Each press on a toy's head turns its eye drum about a quarter, and this part must then draw the drum into exact register from up to half a step either way, without ever pressing harder than 5 N. The drum's axis is the datum: four ratchet points stand 6.4 mm from it, in a gap 14 mm wide between the drum's two cups, and a pawl comes down behind the axis until its corner is 5.3 mm below and 6.4 mm behind it. The head offers a pocket that opens forward 20 mm behind the axis, 5.5 mm deep and 11 mm wide, from 9.3 to 12.7 mm below the axis. Indoor use, 60,000 a year.

A flat spring lying across two ratchet points is stable only when both touch, so it centres the drum from either side. Acetal stands repeated bending, and root and leaf come out of the mould as one piece.

The leaf is 1.4 mm thick, 10.4 mm wide and about 22 mm long from root to teeth. Its stiffness is 3 × 2,600 × 2.38 / 22³ = 1.7 N/mm. It is moulded to lie 0.5 mm into the teeth, so it rests on them with just over 0.8 N. As a single point passes, it bends 2.3 mm: that is 4 N, and 3 × 2,600 × 1.4 × 2.3 / (2 × 22²) = 26 MPa.

It slopes 16° down toward the root. A level leaf would lie about 4 mm below the axis, in the pawl's way. Sloped, it is 6.1 mm down where the pawl's corner reaches 5.3 mm.

The root fills the pocket, and 0.15 mm barbs above and below hold it without a screw.

CAD program (OpenSCAD, mm):

```openscad
// Drum detent. A flat leaf that presses on two teeth with 0.8 N, and so draws the drum into register from half a step either way. It is drawn unbent, 0.5 into the teeth, about the drum's axis, and its root is barbed.

$fn = 96;
eps = 0.001;

RIB_DRAFT = 0.6;
DETENT_T = 1.4;
DETENT_W = 11;
DETENT_L = 29.5;
DETENT_SLOPE = 16;
DETENT_ROOT = [20, 25.5, -12.7, -9.3];
BARB = 0.15;  // on the edges of what is pressed into a slot

TIP_R = 0.4;
CREASE_R = 0.5;

function polar(radius, degrees, about = [0, 0]) = about + radius * [cos(degrees), sin(degrees)];

// The outline stands at z = 0 and narrows by the draft toward h and -h.
module prism(h) {
    hull() {
        linear_extrude(eps, center = true) children();
        for (side = [0, 1])
            mirror([0, 0, side])
                translate([0, 0, h - eps])
                    linear_extrude(eps)
                        offset(delta = -h * tan(RIB_DRAFT)) children();
    }
}

// Fills the corner between two faces that look along the angles from and to,
// and leans with their draft.
module crease(corner, from, to, lean, h) {
    half = (to - from) / 2;
    middle = (from + to) / 2;
    centre = polar(CREASE_R / sin(half), middle, corner);
    sweep = 90 - half;
    steps = 24;
    k = tan(RIB_DRAFT);
    for (side = [0, 1])
        mirror([0, 0, side])
            multmatrix([[1, 0, k * lean[0], 0], [0, 1, k * lean[1], 0], [0, 0, 1, 0], [0, 0, 0, 1]])
                translate([0, 0, -eps])
                    linear_extrude(h + eps)
                        polygon([
                            polar(0.1, middle + 180, corner),
                            polar(CREASE_R + eps, middle + 180 - sweep, centre),
                            for (i = [0 : steps]) polar(CREASE_R, middle + 180 + sweep * (2 * i / steps - 1), centre),
                            polar(CREASE_R + eps, middle + 180 + sweep, centre)
                        ]);
}

x0 = DETENT_ROOT[0];
x1 = DETENT_ROOT[1];
y0 = DETENT_ROOT[2];
y1 = DETENT_ROOT[3];
upper = [x0 + 1, y1 - 1];
lower = [x0 + 1, y1 - 1 - DETENT_T / cos(DETENT_SLOPE)];
leaf_h = DETENT_W / 2 - 0.3;
rise = tan(DETENT_SLOPE);

module root() {
    prism(DETENT_W / 2)
        polygon([[x0, y0], [x1 - 0.5, y0], [x1, y0 + 0.5], [x1, y1 - 0.5], [x1 - 0.5, y1], [x0, y1]]);
}

module leaf() {
    prism(leaf_h)
        offset(r = TIP_R) offset(delta = -TIP_R)
            polygon([upper, polar(DETENT_L, 180 - DETENT_SLOPE, upper), polar(DETENT_L, 180 - DETENT_SLOPE, lower), lower]);
}

module creases() {
    crease([x0, upper[1] + (upper[0] - x0) * rise], 90, 180 - DETENT_SLOPE,
           [1, -rise - 1 / cos(DETENT_SLOPE)], leaf_h);
    crease([x0, lower[1] + (lower[0] - x0) * rise], 180 - DETENT_SLOPE, 270,
           [1, -rise + 1 / cos(DETENT_SLOPE)], leaf_h);
}

module barbs() {
    for (x = [x0 + 1, x0 + 3])
        linear_extrude(4, center = true)
            polygon([[x, y0 - BARB], [x + 1.5, y0 + 0.1], [x + 1.5, y1 - 0.1], [x, y1 + BARB]]);
}

union() {
    root();
    leaf();
    creases();
    barbs();
}
```
